This part hangs under a fighting humanoid's chest and holds the servo that bows the trunk, with up to 1.36 N·m on a fresh battery. From the bow axis (x left, y back, z up), a 21 mm twist disc takes four M2 screws on a 12 mm circle at z 34, with a 1.5 mm aluminium backing plate between their heads and this part, 24 mm along x and 13 mm along y; the upright 39 × 19 × 19.5 mm servo has its output face at x 13, a 16 mm horn, and M2 inserts there at y ±7, z 27, while 6.5 mm spacers behind it end at x −13, at (y, z) = (±7, −7) and (−7, 27), and its 13.5 mm motor at z 21 reaches x −19 and slides in from behind. It also carries an M2 pivot screw on the axis at the right, a 26 mm wide wire guard at y −12.6, z 19.5, and a stop for 20° of backward lean on a pelvis edge 16.5 mm behind and 11.5 mm below the axis; two a year.

Servo and spacers make a 26 mm stack between two fixings, with the disc above. An inverted U does all of this in one piece: 1 mm 5052-H32, laser cut and folded, with no tooling for two a year. The walls stand 26.4 mm apart, which leaves 0.2 mm on each side for the bends.

- The left wall ends at z 9, 1 mm clear of the horn.
- The right wall goes down to the lower spacers and holds a clinch nut for the pivot screw. A slot open to the rear lets the motor in.
- A tail behind the right wall has its lower edge sloped at 20°, so it lies flat on the pelvis edge at full lean.
- Front ears on both walls take the guard's screws.

If each wall passes on half the torque, the 19 mm wide web sees 3 × 680 / (19 × 1²) = 107 MPa in twist, only just under the roughly 110 MPa shear yield. That is the bare web. The backing plate props it and must not be left out, but only the screws join the two, at x ±4.2. Over the 8 mm from there to each bend the plate's end is free and can't be counted on to share the twist, so the thin margin stays.

The model, in CadQuery:

```python
"""Waist bracket."""

import math
import cadquery as cq

T = 1
FIT = 0.2  # on each side of what goes into a folded channel, for the scatter of its bends
BEND_R = 1  # one thickness
BO = T + BEND_R  # from a wall's outer face to the start of a bend
CLEAR = 2.2
CLINCH_D = 3.6


def polar(r, angle, about=(0, 0)):
    return (about[0] + r * math.cos(math.radians(angle)), about[1] + r * math.sin(math.radians(angle)))


def grid(xs, ys):
    return [(x, y) for x in xs for y in ys]


def pair(half, middle=0):
    return (middle - half, middle + half)


class Servo:
    def __init__(self, length, width, nose):
        self.length = length
        self.width = width
        self.nose = nose  # output axis to the near end


LEG = Servo(39, 19, 9.5)
POST_IN = 2.5
HORN_D = 16
HORN_R = 6
HORN_HOLES = [polar(HORN_R, a) for a in (45, 135, 225, 315)]
MOTOR_AT = 21
MOTOR_PASS = 14.2
WAIST_Z = 17
BRIDGE_H = 5.5
WAIST_STACK = 13  # half of servo and spacers, and of the guard
WAIST_WALL = WAIST_STACK + FIT  # inner faces of the waist bracket
WAIST_H, WAIST_HALF = 34, 9.5
WAIST_BACK, WAIST_TAIL = 20, (18.5, 3)  # leaning back so far, the bracket's tail lands on the pelvis's bridge
WAIST_GUARD_SCREW = (-12.6, 19.5)


def side(x, *corners):
    """A wall that lies from x to x + T; a corner is (y, z) or (y, z, radius)."""
    plate = cq.Workplane("YZ", origin=(x, 0, 0)).polyline([c[:2] for c in corners]).close().extrude(T)
    for c in corners:
        if len(c) > 2:
            plate = plate.edges(cq.selectors.NearestToPointSelector((x + T / 2, c[0], c[1]))).fillet(c[2])
    return plate


def along(origin, angle, ahead, aside=0):
    """The point so far ahead of origin at this angle, and aside to its left."""
    return polar(aside, angle + 90, polar(ahead, angle, origin))


def near_posts(servo):
    """The corner posts beside the output, as (aside, along the case from the output)."""
    return grid(pair(servo.width / 2 - POST_IN), [POST_IN - servo.nose])


def far_posts(servo):
    return grid(pair(servo.width / 2 - POST_IN), [servo.length - servo.nose - POST_IN])


def posts(servo):
    return near_posts(servo) + far_posts(servo)


WAIST_SCREWS = {1: far_posts(LEG), -1: posts(LEG)[:3]}

wall, top, (ear_y, ear_z) = WAIST_WALL, WAIST_H - BO, WAIST_GUARD_SCREW
lean, drop = math.radians(WAIST_BACK), WAIST_Z - BRIDGE_H
tail = [((drop - LEG.nose * math.cos(lean)) / math.sin(lean), -LEG.nose), (*along((0, 0), WAIST_BACK, WAIST_TAIL[0], -drop), 0.5),
        (*along((0, 0), WAIST_BACK, WAIST_TAIL[0], WAIST_TAIL[1] - drop), 1), (WAIST_HALF, 3, 3)]

# the deck with its two bends
edge = wall - BEND_R
bracket = (
    cq.Workplane("XZ")
    .moveTo(-wall - T, top)
    .threePointArc(polar(BO, 135, (-edge, top)), (-edge, WAIST_H))
    .lineTo(edge, WAIST_H)
    .threePointArc(polar(BO, 45, (edge, top)), (wall + T, top))
    .lineTo(wall, top)
    .threePointArc(polar(BEND_R, 45, (edge, top)), (edge, WAIST_H - T))
    .lineTo(-edge, WAIST_H - T)
    .threePointArc(polar(BEND_R, 135, (-edge, top)), (-wall, top))
    .close()
    .extrude(WAIST_HALF, both=True)
    .faces(">Z").workplane(origin=(0, 0, 0))
    .pushPoints(HORN_HOLES).hole(CLEAR, T)
)

for s, bottom in ((1, HORN_D / 2 + 1), (-1, -LEG.nose)):
    plate = side(
        wall if s > 0 else -wall - T,
        (-WAIST_HALF, top), (ear_y - 3, ear_z + 5, 1.5), (ear_y - 3, ear_z - 3, 1.5), (-WAIST_HALF, ear_z - 7.5), (-WAIST_HALF, bottom, 2),
        *([(WAIST_HALF, bottom, 2)] if s > 0 else tail), (WAIST_HALF, top),
    )
    plate = plate.pushPoints([WAIST_GUARD_SCREW, *WAIST_SCREWS[s]]).circle(CLEAR / 2).cutBlind(T)
    if s < 0:  # the motor slides in from behind
        plate = plate.pushPoints([(0, 0)]).circle(CLINCH_D / 2).cutBlind(T)
        plate = plate.pushPoints([(MOTOR_PASS / 2, MOTOR_AT)]).slot2D(2 * MOTOR_PASS, MOTOR_PASS).cutBlind(T)
    bracket = bracket.union(plate)

result = bracket
```
